- Carries the hinge of a sprung wheel arm on a robot's base plate.
- The arm is 30 mm thick, with a 2 mm bush flange on each side. Its end has a 15 mm radius about the hinge and swings 5 degrees each way.
- The hinge pin is 12 mm. Its axis lies 41 mm above the plate, parallel to it.
- The plate has two M6 threads, 28 mm apart, on a line square to the pin and centred under it.
- Loads at the pin: 270 N along the direction of travel and 190 N along the pin. The wheel stands behind and outside the hinge, which adds 28 N m about the direction of travel and 24 N m about the vertical.
- Quantity: 300 a year. Dry floor, some dust.

A U bent from one strip gives both pin supports without a weld. The legs stand 34.6 mm apart, which leaves the 34 mm arm and flanges 0.6 mm of play.

The force along the pin bends a leg across its thickness. If one leg takes it all: 190 N x 38 mm / 75 mm³ = 96 MPa in a leg 50 mm wide and 3 mm thick. The 28 N m lifts one leg with 745 N and bends the base: 745 N x 14 mm / 75 mm³ = 139 MPa. The 24 N m pushes the legs opposite ways along their width, with 638 N each at the pin. That twists the base and lifts a corner of it against one screw, 39 mm from the far edge: 638 N x 41 mm / 39 mm = 671 N, and 671 N x 14 mm / 37.5 mm³ = 250 MPa in half the base's width.

The side force that lifts the outer leg also pushes it outward, which bends the base back by the 96 MPa: 139 + 250 - 96 = 293 MPa. The 270 N tips both legs alike, 142 N each at the screw, and adds 53 MPa. The 346 MPa in all is far over the yield of S235, hence S355, which it leaves almost no reserve if all loads peak at once.

With a 6 mm inside bend radius, a flat of 22.6 mm remains between the legs for the M6 heads. The 12 mm holes are reamed through both legs in one pass after bending, so that they line up. Zinc protects the surface.

The model, in build123d:

```python
"""Pivot fork."""

from collections import namedtuple
from build123d import *

UP = (0, 0, 1)
RIGHT = (-1, 0, 0)
SIDES = (1, -1)  # the robot faces -y, so its left is +x
PITCH = {3: 0.5, 4: 0.7, 5: 0.8, 6: 1, 8: 1.25}  # ISO 261 coarse
CORE = {3: 2.5, 4: 3.3, 5: 4.2, 6: 5, 8: 6.8}
CLEAR = {3: 3.4, 4: 4.5, 5: 5.5, 6: 6.6, 8: 9}  # ISO 273 medium
POD_Z = 28
CHASSIS_T = 6
CHASSIS_TOP = POD_Z + CHASSIS_T
WHEEL_D = 150
AXLE_Z = WHEEL_D / 2
PIVOT_D = 12
FORK_T, FORK_BEND, FORK_GAP, FORK_W, FORK_BOLT = 3, 6, 34.6, 50, 14
Drilling = namedtuple("Drilling", "at way d depth fit blind head head_depth")
Section = namedtuple("Section", "plane line t r")  # bent sheet: its middle line, thickness and inside radius


def holes(spots, way, d, depth, fit="clear", blind=False, head=0, head_depth=0):
    """Like holes, "clear", "tap" or "ream"; head is a counterbore, or without a depth a countersink."""
    return [Drilling(at, way, d, depth, fit, blind, head, head_depth) for at in spots]


def drilled_size(hole):
    """Diameter and depth that the drill leaves: under a blind thread it goes three pitches further."""
    if hole.fit == "tap":
        return CORE[hole.d], hole.depth + 3 * PITCH[hole.d] * hole.blind
    return hole.d, hole.depth


def cutters(table, above=2):
    """The room that each hole takes."""
    rooms = []
    for hole in table:
        core, depth = drilled_size(hole)
        r, mouth = hole.d / 2, (hole.head or hole.d) / 2
        outline = [(0, -above), (mouth, -above)]
        if hole.head:
            outline += [(mouth, hole.head_depth), (r, hole.head_depth or mouth - r)]
        if not hole.blind:
            outline += [(r, hole.depth + 0.5), (0, hole.depth + 0.5)]
        else:
            outline += [(r, hole.depth), (core / 2, hole.depth)] * (hole.fit == "tap") + [(core / 2, depth), (0, depth + 0.3 * core)]
        with BuildPart() as room:
            with BuildSketch(Plane.XZ):
                Polygon(*outline, align=None)
            revolve(axis=Axis.Z)
        rooms.append(facing(hole.at, hole.way) * room.part)
    return rooms


def facing(at, way, across=None):
    """A place whose z points that way."""
    return Plane(at, x_dir=across, z_dir=way).location


def folded(section):
    """The end view of a sheet with square bends."""
    line = [Vector(p) for p in section.line]
    normals = [Vector(a.Y - b.Y, b.X - a.X).normalized() for a, b in zip(line, line[1:])]
    mitres = [normals[0], *(a + b for a, b in zip(normals, normals[1:])), normals[-1]]
    faces = {side: [p + m * (side * section.t / 2) for p, m in zip(line, mitres)] for side in SIDES}
    with BuildSketch() as end:
        Polygon(*faces[-1], *reversed(faces[1]), align=None)
        for k, (a, b) in enumerate(zip(normals, normals[1:]), 1):
            for side in SIDES:
                inside = side * a.cross(b).Z > 0
                fillet(end.vertices().sort_by_distance(faces[side][k])[0], section.r + section.t * (not inside))
    return section.plane * end.sketch


FORK_LEG, FORK_EYE = (FORK_GAP + FORK_T) / 2, AXLE_Z - CHASSIS_TOP
FORK_SECTION = Section(Plane.XZ, [(-FORK_LEG, FORK_EYE + 14), (-FORK_LEG, FORK_T / 2), (FORK_LEG, FORK_T / 2), (FORK_LEG, FORK_EYE + 14)], FORK_T, FORK_BEND)
FORK_HOLES = (holes([(FORK_GAP / 2 + FORK_T, 0, FORK_EYE)], RIGHT, PIVOT_D, FORK_GAP + 2 * FORK_T, "ream")
              + holes([(0, side * FORK_BOLT, 0) for side in SIDES], UP, CLEAR[6], FORK_T))

with BuildPart() as fork:
    extrude(folded(FORK_SECTION), amount=FORK_W / 2, both=True)
    add(cutters(FORK_HOLES), mode=Mode.SUBTRACT)

result = fork.part
```
